- What it does: the flat base of a tin robot's arm. It turns on the shoulder pin and ends in a bare claw. One design for both arms.
- Datum: the shoulder axis. The elbow is 8.6 mm down the upper arm, where the forearm turns 62 degrees forward.
- Arm cover, lying on one face: 4.2 mm broad, 3.5 mm at the wrist, ending 6.4 mm past the elbow. Three tongues, 2.2 x 0.2 mm, come past the edge: at the front, 5.3 mm down; at the rear, 3.0 mm down; under the forearm, 1.9 mm past the elbow.
- Pin: 1.6 mm shank, 2.6 mm head on the cover's side. A spring, 3.0 mm outside and 2.4 mm inside, presses the other face with 1 N.
- The arm weighs 0.42 g, centred at most 8 mm out, and must stay at any angle.
- The claw carries nothing.
- Dry rooms; 60,000 a year.

Friction on the two faces of this plate is what holds the arm. With 1 N and a coefficient of 0.15, the spring's 1.35 mm radius and the pin head's 1.1 mm give about 0.37 N mm. The arm's weight asks for at most 0.033 N mm.

The plate is pierced and blanked from 0.4 mm DC01, twice the thickness of the cover because the claw stands out unsupported. Tumbling takes off the burrs, and tin protects the bare metal. As it is flat, it can be turned over, and one die serves both arms.

The pivot hole is 1.8 mm, for 0.1 mm of play all round. The outline follows the cover as far as the wrist, with notches 0.35 mm deep and 2.5 mm long for the tongues.

Beyond the wrist it widens to about 5.3 mm at the knuckles and ends about 10.6 mm from the elbow in two blunt prongs, about 1.8 mm apart at the tips. The corners there are rounded to 0.3 mm.

The part in FreeCAD (millimetres):

```python
"""Claw plate."""

import FreeCAD as App
import Part
from FreeCAD import Vector
from math import cos, radians, sin, tan

tin = 0.2  # coloured shells
plate = 0.4  # bare claw plates
tab_w = 2.2
tab_play = 0.15  # round a tab in its notch or slot
slot_r = 0.1
pivot_hole = 1.8
upper_l, upper_w, upper_lean = 8.6, 4.2, 28
shoulder_end, shoulder_r = 1.9, 1.4
forearm_l, elbow_w, wrist_w = 6.4, 4.2, 3.5
elbow_r = 3.0
crook_r = 1.2
cuff_from, cuff_to, cuff_r = 3.0, 4.0, 1.0  # the step down to the wrist, from the elbow
arm_tab_front, arm_tab_rear, arm_tab_under = 5.3, 3.0, 1.9
knuckle_l, knuckle_w = 8.1, 5.5  # claw, from the elbow
claw_l, claw_tip_w, claw_gap = 10.7, 3.2, 1.7
throat_l, throat_w = 7.2, 2.5
claw_r = 0.3
tab_gap = tab_w + 2 * tab_play


def seat(u, v, inward):
    """A tab's place on an outline; its x points inward."""
    return App.Placement(Vector(u, v, 0), App.Rotation(Vector(0, 0, 1), inward))


def rounded(corners):
    """A face from corners (u, v, radius)."""
    points = [Vector(u, v, 0) for u, v, radius in corners]
    arcs = []
    for i, (u, v, radius) in enumerate(corners):
        corner = points[i]
        before = (points[i - 1] - corner).normalize()
        after = (points[(i + 1) % len(points)] - corner).normalize()
        half = before.getAngle(after) / 2
        middle = (before + after).normalize()
        reach = radius / tan(half)
        arcs.append((
            corner + before * reach,
            corner + middle * (radius / sin(half) - radius),
            corner + after * reach,
        ))
    edges = []
    for i, (start, middle, end) in enumerate(arcs):
        edges.append(Part.LineSegment(arcs[i - 1][2], start).toShape())
        edges.append(Part.Arc(start, middle, end).toShape())
    return Part.Face(Part.Wire(edges))


def notches(seats):
    """Where tabs pass the edge of a panel."""
    x, y = tin + tab_play, tab_gap / 2
    notch = rounded([(-x, -y, slot_r), (x, -y, slot_r), (x, y, slot_r), (-x, y, slot_r)])
    notch = notch.extrude(Vector(0, 0, plate))
    return [notch.transformed(place.toMatrix()) for place in seats]


def on_upper(down, forward):
    lean = radians(upper_lean)
    return down * sin(lean) + forward * cos(lean), forward * sin(lean) - down * cos(lean)


elbow_x, elbow_y = on_upper(upper_l, 0)


def on_forearm(along, up):
    return elbow_x + along, elbow_y + up


def at_elbow(way):
    """Where an edge of the upper arm meets that of the forearm: 1 in the crook, -1 behind."""
    lean = radians(upper_lean)
    return on_upper(upper_l + way * (upper_w * sin(lean) - elbow_w) / 2 / cos(lean), way * upper_w / 2)


def arm_outline(hand):
    """Shoulder and elbow, closed by the corners of a hand, which run from its underside to its top."""
    shoulder = [(*on_upper(-shoulder_end, way * upper_w / 2), shoulder_r) for way in (1, -1)]
    return [*shoulder, (*at_elbow(-1), elbow_r), *hand, (*at_elbow(1), crook_r)]


def both_edges(edge):
    """Corners (along the forearm, half breadth, radius) on its underside and then on its top."""
    return [(*on_forearm(along, way * half), radius) for way in (-1, 1) for along, half, radius in edge[::-way]]


cuff = [(cuff_from, elbow_w / 2, cuff_r), (cuff_to, wrist_w / 2, cuff_r)]
claw_edge = [
    *cuff,
    (forearm_l - claw_r, wrist_w / 2, cuff_r),
    (knuckle_l, knuckle_w / 2, cuff_r),
    (claw_l, claw_tip_w / 2, claw_r),
    (claw_l - claw_r, claw_gap / 2, claw_r),
    (knuckle_l, throat_w / 2, cuff_r),
    (throat_l, throat_w / 4, cuff_r),
]
claw_outline = arm_outline(both_edges(claw_edge))
arm_seats = [
    seat(*on_upper(arm_tab_front, upper_w / 2), 180 + upper_lean),
    seat(*on_upper(arm_tab_rear, -upper_w / 2), upper_lean),
    seat(*on_forearm(arm_tab_under, -elbow_w / 2), 90),
]

claw = rounded(claw_outline).extrude(Vector(0, 0, plate))
for notch in notches(arm_seats):
    claw = claw.cut(notch)
claw = claw.cut(Part.makeCylinder(pivot_hole / 2, plate))

result = claw
Part.show(result)
```
